Inside a drone's body, a floor is needed above the batteries. It carries the electronics and ties the four corners of the body together.

Datum: body centre at the floor's underside, x right as seen from the front, y to the tail.
- Corner bosses with M3 threads, 167 mm out on the diagonals. The corner blocks behind them have their inner faces 178 mm out.
- A battery divider with M3 threads at (0, -28), (0, 28) and (0, 84).
- A power board, 92 mm square, stands 10 mm up on posts at the corners of a 60 mm square.
- A radio receiver, 22 x 34 mm, lies at (80, 0), and a current sensor, 28 x 8 mm, at (0, 68).
- The batteries' tops are 3.5 mm below.
- Battery sockets and their shelf fill the space from y 107 to the tail.
- Load: up to 300 N along a diagonal from a rotor arm, and about 8 W of heat to spread.
- One per aircraft, 40 a year.

The floor is flat, spreads heat and works in tension, so I cut it by laser from 1.5 mm aluminium 5052. It needs no tool and no bends.

A 96 mm square carries the power board. Two crossing arms, 22 mm wide, run out to the corner bosses. At a screw hole the arm keeps (22 - 3.4) x 1.5 = 28 mm², so 300 N gives 11 MPa. A tail 36 mm wide reaches y 90, past the last divider screw and short of the battery sockets. It also holds the current sensor. A tab at the right carries the receiver.

The board's posts are self-clinching standoffs in 4.2 mm holes, drilled in a jig because a laser-cut hole isn't accurate enough for them. The screw holes are 3.4 mm. A 64 x 38 mm opening under the middle of the board saves about 10 g. It cuts the arms where they cross, so their pull goes round it. The narrowest strip beside it is 16 mm wide. Half of the 300 N puts 106 N along this strip and 106 N across it, and with a lever of 19 mm the latter bends it with 2.0 N m. That gives 106 / 24 + 2000 / 64 = about 36 MPa, more than at the screw holes, but 5052-H32 yields only at about 190 MPa.

The part in CadQuery (millimetres):

```python
"""Deck."""

import cadquery as cq

M3_CLEAR = 3.4
BLOCK_X = 178
DIVIDER_POST = 28
DECK_T = 1.5
DECK_SCREW_X = 167
DECK_W = 96
DECK_ARM = 22
DECK_TAIL = (36, 90)
DIVIDER_SCREWS = [(0, k * DIVIDER_POST) for k in (-1, 1, 3)]
BOARD_HOLES = 60
STANDOFF_D = 4.2
RECEIVER, RECEIVER_X = (22, 34, 12), 80


def rounded_plate(length, width, radius):
    return (
        cq.Workplane("XY")
        .box(length, width, DECK_T, centered=(True, True, False))
        .edges("|Z")
        .fillet(radius)
    )


deck = cq.Workplane("XY").box(DECK_W, DECK_W, DECK_T, centered=(True, True, False))
for turn in (45, 135):
    arm = rounded_plate(2 * (BLOCK_X - 4), DECK_ARM, 8)
    deck = deck.union(arm.rotate((0, 0, 0), (0, 0, 1), turn))
deck = deck.union(rounded_plate(*DECK_TAIL, 4).translate((0, DECK_TAIL[1] / 2, 0)))
deck = deck.union(rounded_plate(RECEIVER[0] + 30, RECEIVER[1], 4).translate((RECEIVER_X - 14, 0, 0)))

deck = (
    deck.faces(">Z")
    .workplane(origin=(0, 0, 0))
    .polarArray(DECK_SCREW_X, 45, 360, 4)
    .hole(M3_CLEAR)
    .pushPoints(DIVIDER_SCREWS)
    .hole(M3_CLEAR)
    .rarray(BOARD_HOLES, BOARD_HOLES, 2, 2)
    .hole(STANDOFF_D)
    .cut(rounded_plate(64, 38, 8))
)

result = deck
```
